- Cap over the wiring on top of a robot's wrist housing. All sizes are from the wrist's pitch axis and mid-plane.
- It seats on a flat face 28 mm above the axis, outline 77 × 64 mm with 29 mm corners. Two M3 threads lie on the mid-plane, 30 mm either side of the axis.
- Wires loop up to 14 mm above that face, near its middle.
- On one side of the mid-plane the face also carries a wire bracket's foot, 22.4 to 33.6 mm from the axis and 5.5 to 13.5 mm from the mid-plane, and at the other end an earth screw, 29.5 mm from the axis and 10.5 mm from the mid-plane. With their screw heads they rise about 3 mm.
- The wrist swings ±90° in a fork. The fork's floor is 58 mm from the axis, and its cheeks are 34 mm either side of the mid-plane. Nothing may touch.
- Indoor use, IP30; it carries no load but a knock by hand.
- 800 a year.

The swing decides the shape. I want 24 mm of height, which leaves 22 mm inside, 8 mm of it over the wires. With a square top edge the cap's corner would sweep √(38² + 52²) = 64 mm and hit the fork's floor at 58 mm. Rounding that edge to 22.5 mm brings the sweep down to about 56 mm, so the cap becomes a dome. At its foot it follows the housing's outline and keeps 2 mm to each cheek.

It is moulded in ABS with a 2 mm wall. The short upright part of the side has 1.5° of draft, and the dome above it releases by its shape.

The two screws cannot stand proud on a dome that passes so close to the fork. They sit in wells of 6.4 mm bore, open at the top, with a 3 mm floor under the head. A thin rib ties each well to the side wall. At its foot a well is 9.2 mm across, which clears the wire bracket by 0.9 mm.

CAD program (build123d, mm):

```python
"""Wrist cover. Its foot is at z = 0, which is 28 mm above the pitch axis; WRIST_TOP and DOME_Z count from the axis."""

import math
from collections import namedtuple
from build123d import *

LEAD_IN = 0.4
PITCH = {2.5: 0.45, 3: 0.5, 4: 0.7, 5: 0.8, 6: 1, 8: 1.25}
CLEAR = {2.5: 2.9, 3: 3.4, 4: 4.5, 5: 5.5, 6: 6.6, 8: 9}
UP = (0, 0, 1)
FRONT = (1, 0, 0)
LEFT = (0, 1, 0)
FORE_SHELL = 2
WRIST_SIZE = (77, 64, 29)
WRIST_TOP = 28
DOME_Z = 52
DOME_EDGE = 22.5
WRIST_SCREW_X = 30
Cut = namedtuple("Cut", "kind at out size depth through", defaults=[False])  # drill, tap, ream, bore, pocket or face, from the points at, against out


def facing(at, out):
    """The plane at a point that looks along out."""
    return Plane(origin=at, x_dir=LEFT if out[0] else FRONT, z_dir=out)


def machine(cuts):
    """Takes holes, seats, pockets and faces out of the piece that is being built."""
    for cut in cuts:
        if isinstance(cut.size, tuple):
            tool = prism(rounded(*cut.size), -cut.depth, 0)
        else:
            r, deep = cut.size / 2, -cut.depth
            wall = [(r + LEAD_IN, 0), (r, -LEAD_IN), (r, deep)] if cut.kind == "bore" else [(r, 0), (r, deep)]
            if cut.kind == "tap" and not cut.through:
                core = r - PITCH[cut.size] / 2
                wall += [(core, deep), (core, deep - 2 * PITCH[cut.size])]
            tool = revolved([(0, 0), *wall, (0, wall[-1][1])])
        add([facing(at, cut.out).location * tool for at in cut.at], mode=Mode.SUBTRACT)


def rounded(width, height, radius=0, at=(0, 0)):
    with BuildSketch() as outline:
        with Locations(at):
            if 2 * radius == width:
                SlotOverall(height, width, rotation=90)
            else:
                RectangleRounded(width, height, radius) if radius else Rectangle(width, height)
    return outline.sketch


def polygon(points, radius=0):
    area = sum(a[0] * b[1] - a[1] * b[0] for a, b in zip(points, [*points[1:], points[0]]))
    with BuildSketch() as outline:
        Polygon(*(points if area > 0 else points[::-1]), align=None)
        if radius:
            fillet(outline.vertices(), radius)
    return outline.sketch


def prism(outline, start, end, plane=Plane.XY, taper=0):
    with BuildPart() as solid:
        for face in (plane.offset(start) * outline).faces():
            way = plane.z_dir * math.copysign(1, end - start)
            extrude(face if face.normal_at().dot(way) > 0 else -face, amount=abs(end - start), taper=taper)
    return solid.part


def revolved(points):
    """A round body from its half section (radius, z)."""
    with BuildPart() as solid:
        revolve(Plane.XZ * polygon(points), Axis.Z)
    return solid.part


def boss(at, out, d, height, draft):
    return facing(at, out).location * revolved([(0, 0), (d / 2, 0), (d / 2 - height * math.tan(math.radians(draft)), height), (0, height)])


def screw_wells(spots, height, skin, rib=1.4, floor=3, wall=1.8):
    """Sunk seats for a cover's M3 screws, each tied to the wall beside it."""
    for x, y in spots:
        web = rounded(rib, 12, 0, (x, y + math.copysign(6, y))) if y else rounded(12, rib, 0, (x + math.copysign(6, x), y))
        add((boss((x, y, 0), UP, 6.4 + 2 * wall, height, -0.8) + prism(web, 0, height, taper=-0.8)) & skin)
        add(boss((x, y, floor), UP, 6.4, height, -0.8), mode=Mode.SUBTRACT)
    machine([Cut("drill", [(x, y, floor) for x, y in spots], UP, CLEAR[3], floor)])


def dome(inset):
    width, depth, corner = WRIST_SIZE
    with BuildPart() as skin:
        extrude(rounded(width - 2 * inset, depth - 2 * inset, corner - inset), amount=DOME_Z - WRIST_TOP - inset, taper=1.5)
        fillet(skin.edges().group_by(Axis.Z)[-1], DOME_EDGE - inset)
    return skin.part


with BuildPart() as cover:
    add(dome(0))
    add(dome(FORE_SHELL), mode=Mode.SUBTRACT)
    screw_wells([(s * WRIST_SCREW_X, 0) for s in (1, -1)], DOME_Z - WRIST_TOP, dome(1), wall=1.4)

result = cover.part
```
